Guided to move only up and down, this part of a laboratory balance passes the load from the pan's arm to the lever. In mm from the centre line, the lower guide plane and the front plane: guide flexures 6 wide sit at x = ±22, heights 0 and 43.5, and run rearward from depth 7; the coupling flexure lies in the front plane, held at height 9.5, and pulls up with at most 9.5 N; the lever's nose reaches that plane at heights 28 to 35; its pivot clamps fill x = ±14.5, heights 17 to 35, from depth 4.2; the pan's arm lies on top, with screws at x = ±8; fixed 4 mm pins at x = ±21.5, height 20.5, must stop sideways motion after 0.25. Flexures come with 7 mm square clamp plates and M2.5 screws; 2,500 a year.

Five flexures and the pan's arm meet here, and the lever has to pass through the middle. That makes the part an upright frame, 52 x 43.5 mm and 7 mm thick. The thickness equals the clamp plates, so each guide flexure is held right up to the edge.

The 34 x 25 mm window lets the lever's nose come flush with the front face and clears the pivot clamps by 2.5 mm at each side. Its lower edge lies at height 13, level with the top of the coupling's clamp plate, so the coupling is free from there upward.

The uprights are 9 mm wide. Their 4.5 mm holes give the stop pins 0.25 mm all round and leave 2.25 mm of metal on either side.

I mill it from aluminium 6061 bar, with the flexure seats cut in one set-up, because the guides must be parallel. Aluminium keeps it near 26 g, which the lever has to balance.

The part in build123d (millimetres):

```python
"""Receiver. The lower guide plane is at z = 23.5 and the front plane at y = 6; depth runs along +y."""

from build123d import *

SIDES = (-1, 1)
UP = (0, 0, 1)
DOWN = (0, 0, -1)
BACK = (0, 1, 0)
LEAF_PITCH = 11
LEAF_GAP = 4
CLAMP = (LEAF_PITCH - LEAF_GAP) / 2
LOWER_Z, UPPER_Z = 23.5, 67
RECEIVER_Y, RECEIVER_HALF, RECEIVER_WINDOW = (6, 13), 26, (34, 36.5, 61.5)
GUIDE_X = 22
PIVOT_Z = 49.5
COUPLING_PITCH = 22
LEVER_Z = PIVOT_Z + LEAF_GAP / 2
LEVER_MID, CROSSBAR_MID = LEVER_Z + CLAMP, PIVOT_Z - LEAF_PITCH / 2
STOP_PIN_D = 4
STOP_PIN_X = (-21.5, 21.5)
STOP_PIN_GAP = 0.25
CANTILEVER_SCREWS, TAP_DEPTH = (-8, 8), 7.5


def at(origin, way, x_dir=None):
    """A place whose z axis points along way."""
    return Plane(origin, x_dir=x_dir, z_dir=way).location


def rounded(points):
    """A face from corners (x, y) or (x, y, radius)."""
    with BuildSketch() as sketch:
        with BuildLine():
            Polyline([p[:2] for p in points], close=True)
        make_face()
        for x, y, radius in (p for p in points if len(p) > 2):
            fillet(sketch.vertices().sort_by_distance((x, y, 0))[0], radius)
    return sketch.sketch


def box_corners(x0, y0, x1, y1, radius):
    return [(x0, y0, radius), (x1, y0, radius), (x1, y1, radius), (x0, y1, radius)]


def turned(profile):
    """A round piece about z from its (radius, z) profile."""
    with BuildPart() as piece:
        with BuildSketch(Plane.XZ):
            add(rounded(profile))
        revolve(axis=Axis.Z)
    return piece.part


def bore(start, way, d, depth):
    """A drilled hole with the drill's point."""
    return at(start, way) * turned([(0, 0), (d / 2, 0), (d / 2, depth), (0, depth + 0.3 * d)])


def receiver_outlines():
    """Outside and window, in (x, z)"""
    width, low, high = RECEIVER_WINDOW
    return box_corners(-RECEIVER_HALF, LOWER_Z, RECEIVER_HALF, UPPER_Z, 1), box_corners(-width / 2, low, width / 2, high, 3.5)


def receiver_taps():
    """(mouth, way in, depth)"""
    y = sum(RECEIVER_Y) / 2
    return [
        *[((s * GUIDE_X, y, z), way, TAP_DEPTH) for s in SIDES for z, way in ((UPPER_Z, DOWN), (LOWER_Z, UP))],
        *[((x, y, UPPER_Z), DOWN, TAP_DEPTH) for x in CANTILEVER_SCREWS],
        ((0, RECEIVER_Y[0], LEVER_MID - COUPLING_PITCH), BACK, 9),
    ]


outside, window = receiver_outlines()
with BuildPart() as receiver:
    with BuildSketch(Plane.XZ.offset(-RECEIVER_Y[0])):
        add(rounded(outside))
        add(rounded(window), mode=Mode.SUBTRACT)
        with Locations([(x, CROSSBAR_MID) for x in STOP_PIN_X]):
            Circle(STOP_PIN_D / 2 + STOP_PIN_GAP, mode=Mode.SUBTRACT)
    extrude(amount=RECEIVER_Y[1] - RECEIVER_Y[0], dir=BACK)
    add([bore(mouth, way, 2.5, depth) for mouth, way, depth in receiver_taps()], mode=Mode.SUBTRACT)

result = receiver.part
```
